We need the housing that links a robot's elbow to its forearm roll joint, 300 a year, for dry rooms. Datum in mm: elbow axis z, roll axis -x, y up.

- It swings between cheeks at z = ±47, within radius 97; the far cheek ends at R48.
- Elbow reducer: body Ø58, output face z = 33, pilot Ø24, 3 mm dowel, eight M6 on Ø34, peak 57 N m; seal Ø68 × 8 outside it.
- Support bearing: Ø52 × 7, entering at z = -44.
- Roll reducer: flange Ø80 seated at x = -62, pilot Ø60, twelve M3 on Ø74; seal Ø80 × 7. The forearm turns at x = -81.
- Roll motor: 40 square, 101 long, front at x = -36, y = -49.5; its plate takes M3 at x = -39, z = ±25.5.
- Rear cover at x = 45: M3 at z = ±38.5, y = -46 and 16.
- End stops strike planes 16 apart, about a line 5° above -x, at radius 71, z = -55.5, with 3.3 kN.
- Nine lines enter through the bearing; seven leave along the roll axis.
- Inside, their clip sits on a pad at z = -36, held by an M4 screw through the wall at x = 25, y = 22.
- Zero marks: a plate 22 × 8 × 1, flush at z = 44 about x = -39, y = 31 and turned 48°, on two M2.5 12 apart; and a dot on the neck at x = -75, 45° from y towards -z, to meet the forearm's.

Two crossed bores, a motor room and a cable passage in one closed piece call for a cored casting. At 300 a year I take sand-cast A356-T6, with walls of about 4 mm and draft on the flanks. The rear is left open, so the core comes out and the motor goes in there.

The hub is 88 wide, which leaves 3 mm to each cheek. An 8 mm web carries the elbow reducer's output. Eight M6 screws at 9 kN grip it with 8 × 9 × 0.15 × 17 = 184 N m, well over the 57 asked. The roll reducer sits on a 6 mm wall inside an Ø86 neck.

For the stops, a lug 16 wide and about 19 long radially stands out beside the far cheek's edge. The blow acts 10.5 mm from its root, so plain bending gives about 45 MPa, and more at the corner. A 40 mm wide saddle spreads it into the neck. Seats and bores are milled from four sides.

The model, in CadQuery:

```python
"""Elbow housing. J4 is the forearm's roll joint."""

import math
import cadquery as cq


def shift(x=0, y=0, z=0):
    return cq.Location(cq.Vector(x, y, z))


def spin(angle, axis=(0, 0, 1)):
    return cq.Location(cq.Vector(0, 0, 0), cq.Vector(*axis), angle)


BASE = cq.Location()
FACING = {"+Z": BASE, "-Z": spin(180, (1, 0, 0)), "+X": spin(90, (0, 1, 0)), "-X": spin(-90, (0, 1, 0)), "+Y": spin(-90, (1, 0, 0))}


def on(way, x=0, y=0, z=0):
    """A face at that point, looking that way."""
    return shift(x, y, z) * FACING[way]


def polar(r, angle, about=(0, 0)):
    return about[0] + r * math.cos(math.radians(angle)), about[1] + r * math.sin(math.radians(angle))


def circle_of(diameter, count, first=0):
    return [polar(diameter / 2, first + k * 360 / count) for k in range(count)]


def oblong(x0, x1, y0, y1, r):
    return [(x0, y0, r), (x1, y0, r), (x1, y1, r), (x0, y1, r)]


DRAFT = math.tan(math.radians(1.1))  # on the flanks of the casting
STOCK, WALL, PRINT = 2, 5, 16  # machining stock, how far under the face the zero plate's screw holes reach (the cast wall is 4.2), length of a core print
LEAD = 0.5
PITCH = {2.5: 0.45, 3: 0.5, 4: 0.7, 5: 0.8, 6: 1, 8: 1}  # by thread; M8 is the fine one
CLEAR = {2.5: 2.9, 3: 3.4, 4: 4.5, 5: 5.5, 6: 6.6, 8: 9}
HEAD = {2.5: 4.5, 3: 5.5, 4: 7, 5: 8.5, 6: 10, 8: 13}
BEARINGS = {"6808": (40, 52, 7)}


class Holes:
    def __init__(self, kind, face, spots, d, depth):
        self.kind, self.face, self.spots, self.d, self.depth = kind, face, spots, d, depth


CENTRE = [(0, 0)]
MARK_D, MARK_DEEP = 2, 1.2


def witness(face):
    """A zero mark. Each joint has a pair, which line up at its zero to well within the half motor turn that the encoder can't tell"""
    return Holes("drill", face * shift(0, 0, 1), CENTRE, MARK_D, MARK_DEEP + 1)


MOTOR_REACH = 25
J4_CENTRES = 49.5
CUP_REACH, CUP_OUT_CIRCLE, CUP_DOWEL, CUP_SEAL = 23, 34, 3, 68
CUP_PILOT = 24
CUP_SCREW = 6
HAT_FLANGE, HAT_CIRCLE, HAT_COUNT, HAT_PILOT = 80, 74, 12, 60
CLIP_FOOT, CLIP_SCREW = 11, 4
PLATE_THICK, PLATE_EAR = 3, 25.5
SMALL_EARS = [(0, PLATE_EAR), (0, -PLATE_EAR)]
HUB_HALF = 44
CHEEK_SEAT = 56
WEB = 8
OUTPUT_AT = CHEEK_SEAT - CUP_REACH
OUTPUT_FLANGE = CUP_OUT_CIRCLE + HEAD[CUP_SCREW]

# The hub that turns between the cheeks: seal bore, output web and the seat of the support bearing.
HUB_HOLES = [
    Holes("bore", shift(0, 0, HUB_HALF), CENTRE, CUP_SEAL, HUB_HALF - OUTPUT_AT),
    Holes("bore", shift(0, 0, OUTPUT_AT), CENTRE, CUP_PILOT, WEB),
    Holes("drill", shift(0, 0, OUTPUT_AT), circle_of(CUP_OUT_CIRCLE, 8), CLEAR[CUP_SCREW], WEB),
    Holes("ream", shift(0, 0, OUTPUT_AT), [polar(CUP_OUT_CIRCLE / 2, 22.5)], CUP_DOWEL, 5),
    Holes("bore", on("-Z", 0, 0, -HUB_HALF), CENTRE, BEARINGS["6808"][1], BEARINGS["6808"][2] + 1),
    Holes("seat", on("-Z", 0, 0, OUTPUT_AT - WEB - STOCK), CENTRE, OUTPUT_FLANGE + 1, STOCK),
]

ZERO_PLATE, ZERO_SCREWS = (22, 8, 1), [(-6, 0), (6, 0)]
ZERO_AT = HUB_HALF - ZERO_PLATE[2]  # the plates are let in, so that their screws pass under the cheeks
ELBOW_ZERO = shift(-39, 31, ZERO_AT) * spin(48)
LUG_TURN = 5
LUG_FROM = 58
LUG_TO = 77
LUG_WIDE = 16
LUG_END = -64
LUG_LEVER = 71
ELBOW_TOP, ELBOW_LOW, ELBOW_REAR, ELBOW_CREASE, ELBOW_KEEL = 46, -78, 45, -47, 26
ELBOW_SIDE = [(-53, ELBOW_TOP, 7), (-53, 0, 30), (-66.5, -38, 20), (-66.5, -60, 12), (-56, ELBOW_LOW, 8), (80, ELBOW_LOW, 8), (80, 20, 8), (34, ELBOW_TOP, 20)]
NECK_R = 43
NECK_FACE = -78
J4_AT = -62
J4_WALL = 6
J4_MOTOR_AT = -36
ELBOW_BACK_SCREWS = [(way * 38.5, y, 90 - 90 * way) for way in (1, -1) for y in (-46, 16)]
J4_SEAT = on("-X", J4_AT)
J4_MOTOR = on("-X", J4_MOTOR_AT, -J4_CENTRES) * spin(90)
J4_FLANGE_HOLES = Holes("tap through", J4_SEAT, circle_of(HAT_CIRCLE, HAT_COUNT, 15), 3, J4_WALL)
J4_PLATE_HOLES = Holes("tap", on("+X", J4_MOTOR_AT - PLATE_THICK, -J4_CENTRES) * spin(90), SMALL_EARS, 3, 8)
ELBOW_BACK_HOLES = Holes("tap", on("+X", ELBOW_REAR), [s[:2] for s in ELBOW_BACK_SCREWS], 3, 8)
WEEP = Holes("spot", ELBOW_BACK_HOLES.face, [(0, ELBOW_LOW)], 10, 0.5)  # drains the keel, and takes a blade to lift the cover
SHAFT_ROOM = Holes("spot", J4_MOTOR * on("-Z", 0, 0, 15), CENTRE, 12, MOTOR_REACH + 2 - 15)  # for the end of the J4 motor's shaft, wherever the core lay
SADDLE, SADDLE_END = oblong(-LUG_TO, -48, -20, 20, 4), -45  # it spreads the lug's load over the neck and the wall behind it
ELBOW_CLIP = shift(25, 33, 8 - HUB_HALF) * spin(180)  # on a cast pad, screwed from outside
ELBOW_CLIP_HOLE = Holes("drill", ELBOW_CLIP * on("-Z", 0, CLIP_FOOT, -6.5), CENTRE, CLEAR[CLIP_SCREW], 6.5)
ROLL_ZERO = spin(-45, (1, 0, 0))
NECK_MARK = witness(ROLL_ZERO * on("+Y", NECK_FACE + 3, NECK_R))
ELBOW_HOLES = [
    *HUB_HOLES, Holes("tap through", ELBOW_ZERO, ZERO_SCREWS, 2.5, WALL - ZERO_PLATE[2]),
    Holes("bore", on("-X", NECK_FACE), CENTRE, HAT_FLANGE, J4_AT - NECK_FACE), Holes("seat", J4_SEAT, CENTRE, HAT_PILOT + 1, J4_WALL), J4_FLANGE_HOLES,
    Holes("spot", J4_PLATE_HOLES.face * shift(0, 0, STOCK), SMALL_EARS, 12, STOCK), Holes("spot", ELBOW_CLIP_HOLE.face * shift(0, 0, STOCK), CENTRE, 9, STOCK),
    ELBOW_CLIP_HOLE, ELBOW_BACK_HOLES, WEEP, SHAFT_ROOM, NECK_MARK]


def contour(circles, inset=0):
    """The wire round circles (x, y, r), anticlockwise, joined by tangents; a negative r is a hollow."""
    circles = [(x, y, r - inset) for x, y, r in circles]
    ways = [math.degrees(math.atan2(b[1] - a[1], b[0] - a[0]) - math.acos((a[2] - b[2]) / math.dist(a[:2], b[:2]))) for a, b in zip(circles, circles[1:] + circles[:1])]
    edges = []
    for k, (x, y, r) in enumerate(circles):
        start, end, after = ways[k - 1], ways[k], circles[(k + 1) % len(circles)]
        sweep = (end - start) % 360 if r > 0 else -((start - end) % 360)
        edges.append(cq.Edge.makeThreePointArc(*(cq.Vector(*polar(r, start + sweep * t, (x, y))) for t in (0, 0.5, 1))))
        edges.append(cq.Edge.makeLine(cq.Vector(*polar(r, end, (x, y))), cq.Vector(*polar(after[2], end, after[:2]))))
    return cq.Wire.assembleEdges(edges)


def rounded(corners, inset=0):
    """The wire through corners (x, y, r), anticlockwise, each rounded."""
    circles = []
    for k, (x, y, r) in enumerate(corners):
        here = cq.Vector(x, y)
        before, after = cq.Vector(*corners[k - 1][:2]), cq.Vector(*corners[(k + 1) % len(corners)][:2])
        come, go = (here - before).normalized(), (after - here).normalized()
        turn = math.copysign(1, come.cross(go).z)
        radius = turn * max(r - turn * inset, min(r, 2))
        centre = here + cq.Vector(-come.y - go.y, come.x + go.x) * ((inset + radius) / (1 + come.dot(go)))
        circles.append((centre.x, centre.y, radius))
    return contour(circles)


def lofted(outline, shape, levels, at=BASE):
    """A solid through an outline at levels (z, inset)."""
    return cq.Solid.makeLoft([outline(shape, inset).moved(at * shift(0, 0, z)) for z, inset in levels], True)


def drafted(half, inset=0):
    """Levels with draft to both sides of the parting."""
    return [(-half, inset), (0, inset - half * DRAFT), (half, inset)]


def ends(x0, x1, half):
    """What lies between two end faces that have draft."""
    return lofted(rounded, oblong(x0, x1, -100, 100, 3), drafted(half))


def prism(wire, low, high, at=BASE):
    return cq.Solid.extrudeLinear(wire.moved(shift(0, 0, low)), [], cq.Vector(0, 0, high - low)).moved(at)


def turned(points, at=BASE):
    """A half section (r, z), revolved about Z."""
    return cq.Workplane("XZ").polyline(points).close().revolve(360, (0, 0, 0), (0, 1, 0)).val().moved(at)


def rod(d, low, high, at=BASE):
    return cq.Solid.makeCylinder(d / 2, high - low).moved(at * shift(0, 0, low))


def block(x0, x1, y0, y1, z0, z1, at=BASE):
    return cq.Solid.makeBox(x1 - x0, y1 - y0, z1 - z0).moved(at * shift(x0, y0, z0))


def softened(solid, radius):
    """The solid with the edges of its two side faces rounded."""
    return cq.Workplane(obj=solid).faces("<Z or >Z").edges().fillet(radius)


def without(body, tools):
    """The body with all the tools cut away at once."""
    return cq.Workplane(obj=body.val().cut(*tools).clean())


def places(holes):
    return [holes.face * shift(x, y) for x, y in holes.spots]


def hole_profile(holes):
    r, deep = holes.d / 2, -holes.depth
    if holes.kind == "tap":
        core, end = r - PITCH[holes.d] / 2, deep - 4 * PITCH[holes.d]
        return [(0, 0), (r, 0), (r, deep), (core, deep), (core, end), (0, end)]
    if holes.kind == "bore":
        return [(0, 0), (r + LEAD, 0), (r, -LEAD), (r, deep), (0, deep)]
    return [(0, 0), (r, 0), (r, deep), (0, deep)]


def drilled(body, *sets):
    """Cuts sets of holes into the body."""
    for wide in (True, False):
        body = without(body, [turned(hole_profile(holes), place) for holes in sets if (holes.d > 5.5) == wide for place in places(holes)])
    return body


def bosses(screws, radius, low, high, at=BASE):
    """Screw bosses that grow out of a wall."""
    return [lofted(contour, [(0, 0, radius), (radius, 0, radius)], [(low, (low - high) * DRAFT * 1.5), (high, 0)], at * shift(x, y) * spin(way)) for x, y, way in screws]


ZERO_SEAT = oblong(-ZERO_PLATE[0] / 2 - 0.3, ZERO_PLATE[0] / 2 + 0.3, -ZERO_PLATE[1] / 2 - 0.3, ZERO_PLATE[1] / 2 + 0.3, ZERO_PLATE[1] / 2)


def hub_metal():
    """What stays round the reducer and the support bearing, inside a hub's core."""
    web, seat, wall = OUTPUT_AT - WEB, OUTPUT_FLANGE / 2 + 1.5, CUP_SEAL / 2 + 4.5
    return [turned([(0, web - 1.5), (seat, web - 1.5), (seat + 2.5, web + 2), (wall - 3, web + 4), (wall, web + 7), (wall, HUB_HALF), (0, HUB_HALF)]),
            turned([(0, -HUB_HALF), (35, -HUB_HALF), (31, 8 - HUB_HALF), (0, 8 - HUB_HALF)])]


def hub_prints():
    near, far, floor = CUP_SEAL / 2 - STOCK, BEARINGS["6808"][1] / 2 - STOCK, OUTPUT_AT + STOCK
    return [turned([(0, 10), (10, 10), (10, floor), (near, floor), (near + 0.4, HUB_HALF), (near - 0.2, HUB_HALF + PRINT), (0, HUB_HALF + PRINT)]),
            turned([(0, -HUB_HALF - PRINT), (far - 0.5, -HUB_HALF - PRINT), (far, -HUB_HALF), (far, 12 - HUB_HALF), (0, 12 - HUB_HALF)])]


def elbow_section(top, past=0):
    """The housing from behind: upright flanks that run in to the keel under the J4 motor."""
    rise = past * (ELBOW_CREASE - ELBOW_LOW) / (HUB_HALF - ELBOW_KEEL)
    flank = [(ELBOW_KEEL - past, ELBOW_LOW - rise, 8), (HUB_HALF + past, ELBOW_CREASE + rise, 12), (HUB_HALF + past, top, 5)]
    return flank + [(-x, y, r) for x, y, r in flank[::-1]]


def elbow_shape(inset, rear):
    return (
        softened(lofted(rounded, ELBOW_SIDE, drafted(HUB_HALF - inset, inset + 0.3)), 5 if not inset else 1.8)
        .intersect(prism(rounded(elbow_section(60, 6), inset), -90, 90, FACING["+X"]))
        .intersect(ends(-100, rear, HUB_HALF + 1))
    )


def elbow_skin():
    return (
        elbow_shape(0, ELBOW_REAR + 1.5)
        .union(rod(2 * NECK_R, 45, 90, FACING["-X"]).intersect(ends(NECK_FACE - 1.5, 0, NECK_R + 1)))
        .union(lofted(rounded, SADDLE, [(SADDLE_END, 0.5), (-30, 0.1)], shift(0, LUG_LEVER * math.sin(math.radians(LUG_TURN)))))
        .union(lofted(rounded, oblong(-LUG_TO + 0.5, -LUG_FROM, -LUG_WIDE / 2, LUG_WIDE / 2, 3), [(LUG_END, 0.35), (SADDLE_END + 1, 0)], spin(-LUG_TURN)))
    )


def elbow_core():
    core = (
        elbow_shape(4.2, ELBOW_REAR + PRINT)
        .union(rod(2 * NECK_R - 8, 40, -J4_AT - J4_WALL, FACING["-X"]))
        .cut(rod(2 * NECK_R + 1, -J4_AT - J4_WALL, 90, FACING["-X"]))
    )
    core = without(core, [*hub_metal(), prism(rounded(oblong(-7, 7, -14, 17, 4)), -6, 0, ELBOW_CLIP)])
    core = without(core, bosses(ELBOW_BACK_SCREWS, 4.5, -14, PRINT + 2, on("+X", ELBOW_REAR)))
    core = without(core, [prism(contour([(0, y, 4.8), (0, y * 1.7, 4.8)]), -30, 0, J4_PLATE_HOLES.face) for _, y in SMALL_EARS])
    core = without(core, [rod(9, -5, 1.5, place) for place in places(J4_PLATE_HOLES)])
    for hub_print in hub_prints():
        core = core.union(hub_print)
    inner, outer = HAT_PILOT / 2 - STOCK, HAT_FLANGE / 2 - STOCK
    neck_print = turned([(0, 45), (inner, 45), (inner, -J4_AT + 1.5), (outer, -J4_AT + 1.5), (outer, 120), (0, 120)], FACING["-X"])
    return core.union(neck_print.intersect(ends(NECK_FACE - PRINT, 0, NECK_R)))


ELBOW_FACES = [(on("-X", NECK_FACE), (-46, 46, -46, 46)), (on("+X", ELBOW_REAR), (-47, 47, -81, 50))]

elbow = elbow_skin().cut(elbow_core())
elbow = without(elbow, [block(*box, 0, 3 * STOCK, face) for face, box in ELBOW_FACES])
elbow = elbow.cut(prism(rounded(ZERO_SEAT), 0, STOCK, ELBOW_ZERO))
elbow = drilled(elbow, *ELBOW_HOLES, J4_PLATE_HOLES)

result = elbow
```
